A plastic gear motor has to stand firmly on the floor of a toy's body, held by one bracket on each flank. Take the output shaft as datum. The gearbox is 19 mm wide with flat flanks, and it has two 3.1 mm through holes 20.5 mm ahead, 8.75 mm above and below shaft height. One flank also has a 4 mm pip, 2 mm high, 11 mm ahead. A 10 mm crank hub turns round the shaft and passes through the bracket. The floor is 3 mm thick, its top 11 mm below the shaft, with slots 3.25 mm wide: one 16.25 mm long below the shaft and one 11.25 mm long 20.5 mm ahead. A 7 mm square opening, centred 3 mm outboard of the front slot's centre line, runs into that slot and leaves room for a screw head or nut. A battery box begins 17 mm behind the shaft. Stall torque is 0.11 N m. Children fit it without glue; 3,000 a year, all used indoors.

Flat gearbox flanks call for flat cheeks, so each bracket is laser cut from 3 mm MDF. The same shape serves both sides. It runs from 11 mm behind the shaft to 28 mm ahead, clear of the battery box, and rises 15 mm above the shaft.

Two 3.3 mm holes match the gearbox's own, so a pair of M3 screws clamps cheek, motor and cheek together. The lower screw's head reaches 0.55 mm below the floor's top, and its nut up to 0.9 mm, so they sit in the floor's square openings. An 11.5 mm hole lets the crank hub turn with 0.75 mm all round. A 4.25 mm hole takes the pip, so the cheek lies flat on that flank too.

Two tabs stop the motor twisting on the floor. The 16 mm one under the shaft goes 5.5 mm past the floor, with a 2.5 mm neck for a stretched 3 mm O-ring that pulls the bracket down without glue. The 11 mm one ends flush with the underside. Different widths keep the bracket from going in back to front, and rounded corners lead the tabs in.

The part in build123d (millimetres):

```python
"""Motor bracket. A cheek beside the gearbox, with a ringed tab and a plain one in the floor.

It is drawn lying flat: the origin is on the shaft's axis, x points ahead and y up.
"""

from build123d import *

BOARD = 3
TAB_PLAY = 0.25
TAB_WIDE, TAB_NARROW, TAB_CORNER = 16, 11, 1  # the round corners lead a tab into its slot and its ring
TAB_OUT = 5.5
RING_SEAT = 2.5
RING_NOTCH = 1.5
RUN_HOLE = 3.3
FLOOR_Z = -11
MOUNT_X = 20.5
MOUNT_SPAN = 17.5
PIP_X = 11
PIP_D = 4
BRACKET_FROM, BRACKET_TO, BRACKET_TOP, BRACKET_CORNER, BRACKET_HOLE = -11, 28, 15, 4, 11.5
RIGHT, LEFT = SIDES = (-1, 1)


def ring_tab(width, out=TAB_OUT):
    """A tab that points along +y from the edge at the origin, necked for a rubber ring just past the next panel."""
    with BuildSketch(mode=Mode.PRIVATE) as tab:
        Rectangle(width, BOARD + out, align=(Align.CENTER, Align.MIN))
        fillet(tab.vertices().group_by(Axis.Y)[-1], TAB_CORNER)
        with Locations(*[(s * width / 2, BOARD + RING_SEAT / 2) for s in SIDES]):
            Rectangle(2 * RING_NOTCH, RING_SEAT, mode=Mode.SUBTRACT)
    return tab.sketch


with BuildPart() as bracket:
    with BuildSketch() as cheek:
        with Locations((BRACKET_FROM, FLOOR_Z)):
            Rectangle(BRACKET_TO - BRACKET_FROM, BRACKET_TOP - FLOOR_Z, align=Align.MIN)
        fillet(cheek.vertices().group_by(Axis.Y)[-1], BRACKET_CORNER)
        with Locations(Location((0, FLOOR_Z), 180)):
            add(ring_tab(TAB_WIDE))
        with Locations((MOUNT_X, FLOOR_Z)):
            Rectangle(TAB_NARROW, BOARD, align=(Align.CENTER, Align.MAX))
        fillet(cheek.vertices(Select.LAST).group_by(Axis.Y)[0], TAB_CORNER)
        Circle(BRACKET_HOLE / 2, mode=Mode.SUBTRACT)
        with Locations((PIP_X, 0)):
            Circle((PIP_D + TAB_PLAY) / 2, mode=Mode.SUBTRACT)
        with Locations(*[(MOUNT_X, s * MOUNT_SPAN / 2) for s in SIDES]):
            Circle(RUN_HOLE / 2, mode=Mode.SUBTRACT)
    extrude(amount=BOARD)

result = bracket.part
```
